Two contactors in series switch the lamp supply of a disinfection robot, so that one welded contact can't keep the lamps lit. This part joins them.
- It connects two M6 studs, 36 mm apart, whose seats are level.
- The studs are 12 mm long. A 5.2 mm nut, its spring washer (1.6 mm when flat) and a 1 mm cable lug share one of them with this part; the other has no lug.
- Each contactor's other terminal, 14 mm across, is centred 24 mm further out in the same line. It is at a different potential when the contacts are open.
- Current: 81 A for up to two hours at 24 V, in a closed housing with fan air.
- 400 a year.

With 81 A flowing for hours, the link should add hardly any heat of its own to the terminals. A flat copper bar does that better than a short cable, which would need two crimps and a tight bend over 36 mm.

The bar is 16 mm wide and 3 mm thick. Beside a 6.6 mm hole 28 mm² remain, so the current density is 2.9 A/mm². Between the studs it loses about 0.1 W. Bar, lug, flattened spring washer and nut stack to 10.8 mm on a 12 mm stud, which leaves full thread in the nut and 1.2 mm beyond it.

The ends are round, 8 mm beyond each stud, and stay 9 mm from the neighbouring terminal. The holes' clearance takes up the play between the two contactors. It is laser-cut, since 400 a year don't justify a die, and tumbled so no burr lifts it off its seats. I leave the copper bare for a good contact.

The part in CadQuery (millimetres):

```python
"""Contactor link."""

import cadquery as cq

SIDES = (1, -1)  # the bar's two ends, along y
CLEAR = {3: 3.4, 4: 4.5, 5: 5.5, 6: 6.6, 8: 9}  # ISO 273 clearance holes
CONTACTOR_Y = (60, 0)
CONTACTOR_STUD = 12
LINK_T = 3

span = CONTACTOR_Y[0] - CONTACTOR_Y[1] - 2 * CONTACTOR_STUD
link = (
    cq.Workplane("XY")
    .slot2D(span + 16, 16, 90)
    .pushPoints([(0, s * span / 2) for s in SIDES])
    .circle(CLEAR[6] / 2)
    .extrude(LINK_T)
)

result = link
```
